Two disc brushes under a floor-washing robot throw water outward. This part keeps it in at the front and sides and carries a rubber skirt. Heights are above the floor; x is forward of the drive axle, y left, in mm.

- The brushes are 226 across, at (201,−112.25) and (166,112.25).
- A 6 mm steel plate lies above, with its underside at 84. Its edge has a radius of 126 about each brush, joined by a straight front; at each side, from x = 96 to 198, it runs out to y = ±249. This part is welded to it.
- The skirt is 3 thick and lies against the outside, with its top edge at 55. It is changed when worn, with screws from outside.
- Water must be free to leave to the rear.
- The whole deck sinks 21 as the bristles wear, and must not touch the floor.
- 300 a year.

One strip can follow both brushes, so I laser-cut it flat from 4 mm S235, tap it, and roll it. It is about 865 mm long and 46 mm high.

It wraps 150° round the right brush, runs straight across the front, and wraps 125° round the left one. Each end runs out in a 26 mm straight, which is easier to roll than a curve up to the edge. The rear stays open for the water.

The inside radius is 120 mm, 7 mm clear of the bristles. The outside, at 124 mm, leaves 2 mm of the plate above for a weld, and more at the sides. Along the end straights this ledge runs out, and their tips stand 0.7 mm past the plate's edge, so I weld the straights on the inside.

Its lower edge is 38 mm above the floor, and still 17 mm when the bristles are worn. The skirt overlaps it by 17 mm. Five M4 threads lie in the middle of that overlap. With 4 mm of steel the screws need no nuts, which would sit inside, next to the brushes.

The part in OpenSCAD (millimetres):

```openscad
// Hood.

$fn = 96;

RIGHT = 0;
LEFT = 1;
BRUSHES = [[201, -112.25], [166, 112.25]];
DECK_Z = 84;
HOOD_R = 120;
HOOD_T = 4;
HOOD_Z = 38;
SKIRT_TOP = 55;
SKIRT_WRAP = [150, 125];

tail = 26;
hole = 4;

front = BRUSHES[LEFT] - BRUSHES[RIGHT];
DECK_FRONT = atan2(front.y, front.x);
first_heading = DECK_FRONT - SKIRT_WRAP[0];
last_heading = DECK_FRONT + SKIRT_WRAP[1];

function dir(angle) = [cos(angle), sin(angle)];
function reverse(points) = [for (i = [len(points) - 1 : -1 : 0]) points[i]];

// Round the right brush, across the front and round the left one.
function skirt_path(radius) = [
    BRUSHES[RIGHT] + radius * dir(first_heading - 90) - tail * dir(first_heading),
    for (a = [0 : SKIRT_WRAP[0]]) BRUSHES[RIGHT] + radius * dir(first_heading - 90 + a),
    for (a = [0 : SKIRT_WRAP[1]]) BRUSHES[LEFT] + radius * dir(DECK_FRONT - 90 + a),
    BRUSHES[LEFT] + radius * dir(last_heading - 90) + tail * dir(last_heading)
];

// A hole through the skirt, a distance along the straight that runs past a brush.
module skirt_screw(brush, heading, along) {
    translate([brush.x, brush.y, (HOOD_Z + SKIRT_TOP) / 2])
        rotate(heading)
            translate([along, -HOOD_R + 1, 0])
                rotate([90, 0, 0])
                    cylinder(d = hole, h = HOOD_T + 2);
}

difference() {
    translate([0, 0, HOOD_Z])
        linear_extrude(DECK_Z - HOOD_Z)
            polygon(concat(skirt_path(HOOD_R + HOOD_T), reverse(skirt_path(HOOD_R))));

    skirt_screw(BRUSHES[RIGHT], first_heading, -tail / 2);
    for (u = [0.1, 0.5, 0.9])
        skirt_screw(BRUSHES[RIGHT], DECK_FRONT, u * norm(front));
    skirt_screw(BRUSHES[LEFT], last_heading, tail / 2);
}
```
